To tighten a line clamp's bolt, a robot's tool drive turns a 13 mm impact socket through this part, with 20 N m at every clamp and 25 N m if the servo stalls. Taking the top face of the tool's shank as datum, the drive's hexagon socket, 10 mm across flats, lies from 132 to 152 mm below, 12 mm bushes from 123.5 to 111.5 and from 17.75 to 5.75 mm below, and a thrust washer's underside 1.5 mm below; the impact socket starts 54.4 mm above, with a 3/8 inch square hole 12 mm deep and a 3 mm cross hole 6 mm from its end. The socket must stay on when the tool draws back off the bolt; the tool works in rain, and 50 a year are needed.

The square is the narrowest place: 9.5 mm across flats gives 177 mm³, so a stall puts 25,000 / 177 = 141 MPa of shear on its root. That happens near enough at every clamp to rule out soft stainless. 17-4PH aged to H1150 bears about 418 MPa in shear, a factor of three, and resists rain without a coating.

The spindle is turned to 11.96 mm for the bushes, and hexagon and square are then milled on its ends. The square keeps rounded corners, as its full diagonal of 13.4 mm would be wider than the 11.96 mm turned there. It is 11.5 mm long, so the socket rests on the shoulder before the square touches bottom. A reamed cross hole takes a 3 mm pin, which holds the socket when the tool is pulled away.

A collar of 20 x 4 mm, between bush flange and washer, fixes the height. The lower hexagon is 9.9 mm, to slip easily into the drive.

The model, in FreeCAD:

```python
"""Socket spindle. z points up toward the impact socket, and z = 0 lies 100 mm below the top face of the tool's shank."""

import math
import FreeCAD as App
import Part
from FreeCAD import Vector

SLIP = 0.04
TIGHT = 0.02
DRIVE_HEX = 10
SHANK_TOP = 100
SPINDLE_D = 12
SPINDLE_COLLAR = (20, 4)
SPINDLE_HEX = (-44.5, -25)
SPINDLE_PIN = 3
THRUST_WASHER_T = 1.5
BAR_H = 25.4
BAR_TOP = SHANK_TOP + BAR_H
HOLDER_H = 76
HOLDER_NOTCH = 14
# 3/8 inch drive, ISO 1174
BOLT_SOCKET_LENGTH = 32
BOLT_SOCKET_SQUARE = 9.5
BOLT_SOCKET_DEPTH = 12

THRUST_Z = SHANK_TOP - THRUST_WASHER_T - 0.2  # the top of the spindle's collar, which turns between the washer and a bush's flange
JOURNAL = SPINDLE_D - SLIP


def spindle_profile(top, d):
    """The (r, z) outline of the turned spindle, with its end chamfers."""
    collar, thick = SPINDLE_COLLAR
    bottom = SPINDLE_HEX[0]
    return [
        (0, bottom),
        (JOURNAL / 2 - 1, bottom),
        (JOURNAL / 2, bottom + 1),
        (JOURNAL / 2, THRUST_Z - thick),
        (collar / 2, THRUST_Z - thick),
        (collar / 2, THRUST_Z),
        (d / 2, THRUST_Z),
        (d / 2, top - 1.2),
        (d / 2 - 1.2, top),
        (0, top),
    ]


def turn(section):
    """Revolves an (r, z) section about z; its seam lies at +y."""
    points = [Vector(0, r, z) for r, z in section]
    face = Part.Face(Part.makePolygon(points + points[:1]))
    return face.revolve(Vector(0, 0, 0), Vector(0, 0, 1), 360)


CLAMP_Z = BAR_TOP + HOLDER_H - HOLDER_NOTCH  # the floor of the line clamp's nest
BOLT_SOCKET_Z = CLAMP_Z - 1 - BOLT_SOCKET_LENGTH

spindle = turn(spindle_profile(BOLT_SOCKET_Z + BOLT_SOCKET_DEPTH - 0.5, JOURNAL))

# Drive hexagon at the lower end
hex_length = SPINDLE_HEX[1] - SPINDLE_HEX[0]
hex_r = (DRIVE_HEX / 2 - 0.05) / math.cos(math.radians(30))
corners = [
    Vector(hex_r * math.cos(math.radians(60 * k)), hex_r * math.sin(math.radians(60 * k)), SPINDLE_HEX[0])
    for k in range(6)
]
hexagon = Part.Face(Part.makePolygon(corners + corners[:1])).extrude(Vector(0, 0, hex_length))
around_hex = Part.makeCylinder(SPINDLE_D, hex_length, Vector(0, 0, SPINDLE_HEX[0])).cut(hexagon)
spindle = spindle.cut(around_hex)

# Drive square for the bolt socket
square = Part.makeBox(
    BOLT_SOCKET_SQUARE, BOLT_SOCKET_SQUARE, BOLT_SOCKET_DEPTH,
    Vector(-BOLT_SOCKET_SQUARE / 2, -BOLT_SOCKET_SQUARE / 2, BOLT_SOCKET_Z),
)
around_square = Part.makeCylinder(SPINDLE_D, BOLT_SOCKET_DEPTH, Vector(0, 0, BOLT_SOCKET_Z)).cut(square)
spindle = spindle.cut(around_square)

# Reamed cross hole for the socket's pin
pin_hole = Part.makeCylinder(
    (SPINDLE_PIN - TIGHT) / 2, SPINDLE_D + 0.5,
    Vector(BOLT_SOCKET_SQUARE / 2 + 0.5, 0, BOLT_SOCKET_Z + BOLT_SOCKET_DEPTH / 2),
    Vector(-1, 0, 0),
)
spindle = spindle.cut(pin_hole)

result = spindle.removeSplitter()
Part.show(result)
```
